- One sheet of the wound rotor core in a two-pole brushed motor; a stack 75 mm long makes the core.
- Datum: shaft axis.
- Shaft: magnetic steel, with a knurled seat 9.04 mm across, onto which the stack is pressed.
- Magnets: inner diameter 36 mm; tolerances can take nearly 0.3 mm of the radial gap.
- Winding: 11 coils for an 11-bar commutator. Every slot holds 36 wires of 0.63 mm and an insulating coat 0.25 mm thick. The wire is laid in from outside by a flyer.
- Flux: 1.2 mWb a pole, over an arc of 126°, alternating at 42 Hz.
- Sheets are turned slightly against each other, by one slot over the stack.
- 3,000,000 a year.

At three million a year, a progressive die is the obvious tool: it pierces the bore, punches the slots and blanks the disc. The strip is M400-50A, 0.5 mm thick and insulated on both sides, which keeps eddy currents small without a coating step.

The disc is 35 mm across, for a gap of 0.5 mm. Its eleven teeth have parallel sides, 2.6 mm apart. A pole covers 126 / 32.7 = 3.85 teeth, so they carry 1.2 mWb / (3.85 × 2.6 × 75 mm²) = 1.6 T.

The slots reach in to radius 8 mm. The ring left round the 9 mm bore would saturate alone, but with the magnetic shaft the flux has 16 × 75 mm², or 1.0 T. The slots end at radius 16.3 mm, under tooth tips 1.2 mm thick. Thirty-six wires need 11.2 mm² of copper, about a third of a slot, which leaves room for the coat and for loosely laid wire. Each mouth is 2 mm wide, three times the wire.

The model, in build123d:

```python
"""Lamination."""

from math import cos, pi, radians, sin
from build123d import *

CORE_BORE = 9
SLOTS = 11
SLOT_PITCH = 360 / SLOTS
ROTOR_D = 35
LAMINATION_T = 0.5
TOOTH_W, SLOT_ROOT, SLOT_TOP, SLOT_MOUTH, SLOT_R = 2.6, 8, 16.3, 2, 0.9
OUTWARD = (Align.MIN, Align.CENTER)


def polar(radius, angle):
    return radius * cos(radians(angle)), radius * sin(radians(angle))


def slot(inset=0.0, root=SLOT_ROOT, top=SLOT_TOP, mouth=False):
    """One rotor slot between parallel teeth, or what lies inset from its walls."""
    apex = (TOOTH_W / 2 + inset) / sin(pi / SLOTS)
    x, y = polar(ROTOR_D, SLOT_PITCH / 2)
    with BuildSketch() as sketch:
        Polygon((apex, 0), (apex + x, -y), (apex + x, y), align=None)
        Circle(top - inset, mode=Mode.INTERSECT)
        Circle(root + inset, mode=Mode.SUBTRACT)
        fillet([v for v in sketch.vertices() if abs(v.Y) > 0.01], SLOT_R - inset)
        if mouth:
            with Locations((top - 1, 0)):
                Rectangle(4, SLOT_MOUTH, align=OUTWARD)
    return sketch.sketch


with BuildPart() as lamination:
    with BuildSketch():
        Circle(ROTOR_D / 2)
        Circle(CORE_BORE / 2, mode=Mode.SUBTRACT)
        with PolarLocations(0, SLOTS):
            add(slot(mouth=True), mode=Mode.SUBTRACT)
    extrude(amount=LAMINATION_T)

result = lamination.part
```
